At each end of a model helicopter's drive shaft a pinion turns a plastic crown gear under the rotor mast. Shaft speed is 3,800 rpm and the mast must do 850. The crown has 67 teeth of module 1, and its flanks will be cut to suit your pinion.

All distances are from the mast axis, along the shaft:
- crown teeth from 34.5 to 39 mm, their tops 6.7 mm below the shaft axis
- a bearing sleeve that ends at 40 mm, for the pinion to butt against
- the shaft's tip at 22 mm
- a bolt on the mast that sweeps out to 12 mm

The shaft end is 5.96 mm, with a flat 0.5 mm deep over its last 9 mm. Torque is 0.26 N m in hover and 0.6 at peak. The pinion must come off for shaft repairs. Yearly need: two.

The speeds call for 67 x 850/3,800 = 15 teeth. With a 20 degree pressure angle a gear of fewer than 17 teeth is undercut, so I use 25 degrees, where the limit is near 11. The tooth roots keep their full width.

C45 steel is turned and then hobbed. It is much harder than the plastic crown, and 3.25 mm remain between tooth root and bore.

The teeth are 7.5 mm wide, from 40 to 32.5 mm off the mast. They overlap the crown's ring by 1 mm outside and 2 mm inside, so small errors along the shaft do not shorten the contact.

A 12 mm hub carries on for 10.5 mm and ends flush with the shaft's tip. It takes an M3 set screw 5 mm from that end, over the middle part of the flat. The screw keeps clear of the teeth, holds the torque and lets the pinion slide off. That takes 18 mm beyond the shaft's tip, where the mast's bolt leaves 10, so the mast and the crown come out first. The bore is 6 mm, a sliding fit.

The part in build123d (millimetres):

```python
"""End pinion. z = 0 is the toothed end, against the bearing sleeve and 40 mm from the mast axis; z runs toward the mast."""

import math
from build123d import *

SHAFT_D = 6
LEAD = 0.3  # lead-in chamfer
MODULE = 1
BACKLASH = 0.08
STUB_SET = 5
END_TEETH = 15
END_PRESSURE = 25
END_PINION_W = 7.5
END_PINION_HUB = (12, 10.5)
END_PINION_L = END_PINION_W + END_PINION_HUB[1]
END_PINION_SET = END_PINION_L - STUB_SET
UP = (Align.CENTER, Align.CENTER, Align.MIN)
CUT = Mode.SUBTRACT


def barrel(d, z0, z1, mode=Mode.ADD, at=(0, 0)):
    with Locations((*at, z0)):
        Cylinder(d / 2, z1 - z0, align=UP, mode=mode)


def drilled(d, at, along, depth, point=False):
    """A hole from a point along a direction, with or without the drill's point."""
    with Locations(Plane(at, z_dir=along)):
        Cylinder(d / 2, depth, align=UP, mode=CUT)
        if point:
            with Locations((0, 0, depth)):
                Cone(d / 2, 0, 0.3 * d, align=UP, mode=CUT)


def lead_in(builder, d, z, at=(0, 0), size=LEAD):
    rims = [e for e in builder.edges().filter_by(GeomType.CIRCLE) if abs(e.radius - d / 2) < 1e-3 and (e.arc_center - Vector(*at, z)).length < 1e-3]
    chamfer(rims, size)


def polar(r, angle, z=0):
    return Vector(r * math.cos(math.radians(angle)), r * math.sin(math.radians(angle)), z)


def involute(angle):
    return math.tan(angle) - angle


def gear_outline(teeth, pressure_angle=20):
    """Involute teeth, the first on +x."""
    pressure, pitch = math.radians(pressure_angle), MODULE * teeth / 2
    base, tip, root = pitch * math.cos(pressure), pitch + MODULE, pitch - 1.25 * MODULE

    def half(r):
        return math.degrees((math.pi / 2 - BACKLASH / MODULE) / teeth + involute(pressure) - involute(math.acos(min(base / r, 1))))

    start, step, edges = max(base, root), 360 / teeth, []
    flank = (start, (start + tip) / 2, tip)
    for k in range(teeth):
        mid = k * step
        for side in (-1, 1):
            edges.append(Edge.make_three_point_arc(*(polar(r, mid + side * half(r)) for r in flank)))
            if start > root:
                edges.append(Edge.make_line(polar(root, mid + side * half(start)), polar(start, mid + side * half(start))))
        edges.append(Edge.make_three_point_arc(*(polar(tip, mid + s * half(tip)) for s in (-1, 0, 1))))
        edges.append(Edge.make_three_point_arc(*(polar(root, mid + a) for a in (half(start), step / 2, step - half(start)))))
    return Face(Wire(edges))


with BuildPart() as pinion:
    extrude(gear_outline(END_TEETH, END_PRESSURE), amount=END_PINION_W, dir=(0, 0, 1))
    barrel(END_PINION_HUB[0], END_PINION_W, END_PINION_L)
    barrel(SHAFT_D, 0, END_PINION_L, CUT)
    lead_in(pinion, END_PINION_HUB[0], END_PINION_L)
    lead_in(pinion, SHAFT_D, 0)
    drilled(3, (0, 0, END_PINION_SET), (0, -1, 0), END_PINION_HUB[0])

result = pinion.part
```
